Job: bring current from a soldered lead to a motor brush, up to 0.52 A. 4,000,000 a year.

Datum is the brush's centreline, with down toward the outside of the motor. The terminal sits in a plastic slot 3.4 wide and 0.43 thick, whose floor is 1.3 below the datum and whose top is closed 1.3 above it after assembly. From the floor a narrower slot, 1.6 wide, runs down to 3.6 below the datum; there the plastic ends. The lead, up to 0.6 across, is soldered beyond that. The host leaves 10 mm below the datum.

The brush's foot is 0.07 thick and lies flat against one face, inside the same 0.43 slot. It has two 0.55 holes at datum height, 1.6 apart. The joint must conduct for life and needs to be made without heat or flux near the contacts.

A lead can push or pull with 10 N.

Brass C260, 0.3 mm thick, stamps cleanly, conducts well and solders readily once tinned.

A head 3.2 x 2.6 mm fills the slot's height. Below it the tag narrows to 1.5 mm, so two shoulders rest on the slot's floor and take the pull. Radii of 0.15 mm between tag and head would meet the edges of the 1.6 mm slot, 0.05 mm from the tag, and hold the head 0.15 − √(0.15² − 0.10²) = 0.04 mm high. So a round notch of 0.15 mm radius relieves each of these corners instead. It clears the slot's edge even when the tag lies against the other side, which puts that edge 0.10 mm away. Between the notches the tag is 1.5 − 2 × 0.15 = 1.2 mm wide and bears 10 / (1.2 × 0.3) = 28 MPa. The weakest section is beside the 0.75 mm solder eye: 10 / ((1.5 − 0.75) × 0.3) = 44 MPa. The tag ends 7.3 mm below the datum, with the eye clear of the plastic.

For a cold joint, the terminal supplies its own rivets. Two pips, 0.5 mm across, are half-sheared 0.18 mm out of the head, pass through the brush's holes and are peened to 0.75 mm. Their heads stand 0.05 mm high, so the stack is 0.3 + 0.07 + 0.05 = 0.42 mm and still enters the slot. The head's corners are rounded.

The part in build123d (millimetres):

```python
"""Terminal. The face that carries the brush lies on y = 0; the solder tag points to -z."""

from build123d import *

STAKE_H = 0.6
PLATE_T = 0.6
PLATE_Z = STAKE_H
SHOULDER_Z = PLATE_Z + PLATE_T  # height above the motor's rim; the slot's floor lies HOLDER_FLOOR higher
HOLDER_FLOOR = 0.8
BRUSH_T = 0.07
BRUSH_Z = 3.3
TERMINAL_T, HEAD_W = 0.3, 3.2
PIP_D, PIP_H, PIP_PITCH, PIP_HEAD_D = 0.5, 0.18, 1.6, 0.75  # the terminal's own metal rivets the brush
PIP_HEAD_H = (PIP_H - BRUSH_T) * (PIP_D / PIP_HEAD_D) ** 2
HEAD_H = 2 * (BRUSH_Z - SHOULDER_Z - HOLDER_FLOOR)
TAG_W, TAG_EYE_D = 1.5, 0.75
TAG_RELIEF_R = 0.15  # notches beside the tag, so that the shoulders seat on the slot's floor
TAG_OUT = 4  # the tag's reach below the motor's rim, which lies BRUSH_Z below the datum
TAG_EYE_AT = TAG_W / 2 - BRUSH_Z - TAG_OUT
ON_BASE = (Align.CENTER, Align.CENTER, Align.MIN)
riveted = True

with BuildPart() as terminal:
    with BuildSketch(Plane.XZ) as outline:
        Rectangle(HEAD_W, HEAD_H)
        fillet(outline.vertices().group_by(Axis.Y)[-1], TERMINAL_T)
        fillet(outline.vertices().group_by(Axis.Y)[0], TERMINAL_T / 2)
        SlotCenterPoint((0, TAG_EYE_AT / 2), (0, TAG_EYE_AT), TAG_W)
        with Locations((0, -HEAD_H / 2)):
            with GridLocations(TAG_W, 0, 2, 1):
                Circle(TAG_RELIEF_R, mode=Mode.SUBTRACT)
        with Locations((0, TAG_EYE_AT)):
            Circle(TAG_EYE_D / 2, mode=Mode.SUBTRACT)
    extrude(amount=-TERMINAL_T)
    with Locations(Plane.XZ):  # two half-sheared pips, peened over the brush's foot
        with GridLocations(PIP_PITCH, 0, 2, 1):
            Cylinder(PIP_D / 2, BRUSH_T if riveted else PIP_H, align=ON_BASE)
            with Locations((0, 0, -TERMINAL_T)):
                Cylinder(PIP_D / 2, PIP_H, align=ON_BASE, mode=Mode.SUBTRACT)
            if riveted:
                with Locations((0, 0, BRUSH_T)):
                    Cylinder(PIP_HEAD_D / 2, PIP_HEAD_H, align=ON_BASE)

result = terminal.part
```
